A drive unit has to swivel on a carriage that slides freely along two shafts. The datum is the crossing of the swivel axis, which is vertical, and the slide's centre line.

- Shafts: 4 mm, parallel, 13.5 mm above and below the datum. They run in headed bushes, body 6.03 x 3.4 mm and flange 7.5 x 1.5 mm, one from each side.
- Drive unit: a block 14 mm high and 10.2 mm wide along the slide. It must swing 5 degrees each way on two M3 pivot screws with 2 mm journals, from above and below. It goes in sideways, along the slide.
- Behind the datum, the unit widens from 7 mm on.
- The stops are 43 mm apart, and the carriage must move 25.5 mm between them.
- Load: 150 N across the slide, and 220 N at a stall, through the pivots.
- Wiped down; one per frame, 20 frames a year.

The unit needs an arm above and below it, and a way in from one side. That gives a yoke: two arms of 10 x 12.5 mm, 38 mm high overall, with a 14.06 mm gap.

A web ties the arms on the closed side. It is 1.5 mm thick and 6.5 mm wide, and its inner face lies 6 mm from the swivel axis, so the unit can swing 12 degrees. With the bush flange on the other side the carriage takes 14 mm of the slide and leaves 29 mm of travel.

The pivot screws enter through 3.2 mm holes in the ends, drop between the pressed bushes, and screw into the inner part of each arm. Only about 3.5 mm of M3 thread fits there, so the material is 303 stainless and not aluminium. It also mills well and needs no plating.

The arms and bush seats are milled in one set-up, which keeps the four bores in line, and the web follows.

CAD program (build123d, mm):

```python
"""Knee carriage. A yoke that runs freely on the knee guides and holds the trunnion between its arms."""

from build123d import *

X = Vector(1, 0, 0)
Z = Vector(0, 0, 1)
UP = (Align.CENTER, Align.CENTER, Align.MIN)
LEAD_IN = 0.3  # chamfer on bores and shaft ends
PLAY = 0.03  # running and slip fits
POINT = 0.3  # height of a drill's point, in diameters
PITCH = {2: 0.4, 2.5: 0.45, 3: 0.5, 4: 0.7, 5: 0.8, 6: 1}
WIDTH = 12.5
GUIDE_Z = 13.5
BUSH_D = 6
KNEE_T = 10
KNEE_H = 38
KNEE_R = 3
YOKE_X, YOKE_W, YOKE_H = (6, 7.5), 6.5, 19  # the web that ties both arms together; it lets the trunnion swing 12 degrees
TRUNNION_H = 14
PIN_WAY_D = 3.2


def place(origin, z_dir=Z, x_dir=None):
    return Location(Plane(origin=origin, z_dir=z_dir, x_dir=x_dir))


def hole(at, along, d, depth, lead=0, point=False):
    """A hole from a face, with a lead-in chamfer and the drill's point."""
    with Locations(place(at, along)):
        Cylinder(d / 2, depth, align=UP, mode=Mode.SUBTRACT)
        if lead:
            Cone(d / 2 + lead, d / 2, lead, align=UP, mode=Mode.SUBTRACT)
        if point:
            with Locations((0, 0, depth)):
                Cone(d / 2, 0, POINT * d, align=UP, mode=Mode.SUBTRACT)


def tapped(at, along, d, depth, drilled=None):
    """A metric tapped hole; a blind one is drilled deeper than its thread."""
    hole(at, along, d, depth)
    if drilled:
        hole(at, along, d - PITCH[d], drilled, point=True)


JAW_GAP = TRUNNION_H + 2 * PLAY


def yoke_plan():
    with BuildSketch(Plane.YZ.offset(KNEE_T / 2), mode=Mode.PRIVATE) as plan:
        RectangleRounded(YOKE_W, YOKE_H, 1)
    return plan.sketch


with BuildPart() as part:
    with BuildSketch():
        RectangleRounded(KNEE_T, WIDTH, KNEE_R)
    extrude(amount=KNEE_H / 2, both=True)
    extrude(yoke_plan(), YOKE_X[1] - KNEE_T / 2, dir=X)
    Box(2 * YOKE_X[0], 2 * WIDTH, JAW_GAP, mode=Mode.SUBTRACT)
    for side in (1, -1):
        for face in (1, -1):
            hole((face * (KNEE_T / 2 + 0.1), 0, side * GUIDE_Z), -face * X, BUSH_D, KNEE_T, LEAD_IN + 0.1)
        hole((0, 0, side * KNEE_H / 2), -side * Z, PIN_WAY_D, KNEE_H / 2 - GUIDE_Z)
        tapped((0, 0, side * GUIDE_Z), -side * Z, 3, GUIDE_Z)

result = part.part
```
